- Needed: 120,000 springs a year, four per contact, to press 24 copper fingers inward round a power stud.
- Seats: round grooves of 3.2 mm radius in the fingers' backs, floor at radius 32 mm from the contact's axis. The fingers stand in 12 pairs every 30 degrees, each pair 6.3 mm wide. The next spring's groove is 9 mm away.
- Force: about 7 N on each finger at rest, which takes 27 N of tension, and no more than 40 N of tension in service.
- Movement: in service the fingers lift up to 1.3 mm on average round the loop, and up to 3 mm on one side. During fitting they all lift 3.8 mm, and the spring must not take a set.
- It is put on from outside, over fingers already in place, and closed there.
- Indoor air, warm copper, some grease.

Low stiffness matters most: a 3.8 mm lift stretches the loop by 24 mm. I wind 138 coils of 1.2 mm wire, 6 mm outside, which gives 1.19 N/mm. The coil sits in the 3.2 mm grooves with its centre line at radius 35, a 220 mm loop. From 197 mm free, it pulls 27 N at rest and 37 N at 1.3 mm of average lift.

At full lift it pulls 56 N. The coils then see about 555 MPa in shear and the hooks about 980 MPa in bending. That is 53% of the wire's 1,850 MPa strength and the tightest point of the part, so the spring is stress relieved after winding and sorted by load.

Stainless 301 wire resists corrosion in the warm, greased seat. Each end is an open hook with a 2 mm throat, so one drops into the other on the contact. Coils fill 345 degrees; the hooks take the other 15, which fits between two pairs.

CAD program (CadQuery, mm):

```python
"""Garter spring. Extension spring, stretched round the fingers until its hooks link on the x axis."""

import cadquery as cq

WIRE_D = 1.2
WIRE_SIDES = 24  # the wire is round; its section is drawn within 0.005
COIL_D = 6
GARTER_R = 35
COILS = 138
COIL_STEP = 2.5  # degrees round the contact from coil to coil
LOOP = [(-0.4, 3.5, 2.1), (-1.5, 1.4, 1.6), (1.4, 1.7, -1.7)]  # ends of an open hook's three arcs, from the joint; its throat is 2 wide


def about_z(point, angle):
    """The point turned about the z axis."""
    turn = cq.Location((0, 0, 0), (0, 0, 1), angle)
    return cq.Vector(*(turn * cq.Location(point)).toTuple()[0])


def opposite(arc):
    """The arc turned half a turn about the x axis and run from its end to its start."""
    ends_and_middle = [arc.positionAt(t) for t in (1, 0.5, 0)]
    return cq.Edge.makeThreePointArc(*[cq.Vector(p.x, -p.y, -p.z) for p in ends_and_middle])


def spring_arcs(step):
    """Centre line of the wire from tip to tip, half a coil to an arc, with the coils step degrees apart."""
    coil_r = (COIL_D - WIRE_D) / 2
    points = [about_z((GARTER_R + coil_r * (-1) ** i, 0, 0), 180 - i * step / 2) for i in range(COILS + 1)]
    points += [about_z((GARTER_R + x, y, z), (COIL_STEP - step) * COILS / 2) for x, y, z in LOOP]
    half, heading = [], cq.Vector(0, 0, 1)
    for start, end in zip(points, points[1:]):
        half.append(cq.Edge.makeTangentArc(start, heading, end))
        heading = half[-1].tangentAt(1)
    return [opposite(arc) for arc in half[::-1]] + half


arcs = spring_arcs(COIL_STEP)
result = (
    cq.Workplane(cq.Plane(origin=arcs[0].positionAt(0), normal=arcs[0].tangentAt(0)))
    .polygon(WIRE_SIDES, WIRE_D)
    .sweep(cq.Wire.assembleEdges(arcs), transition="transformed", clean=False)
)
```
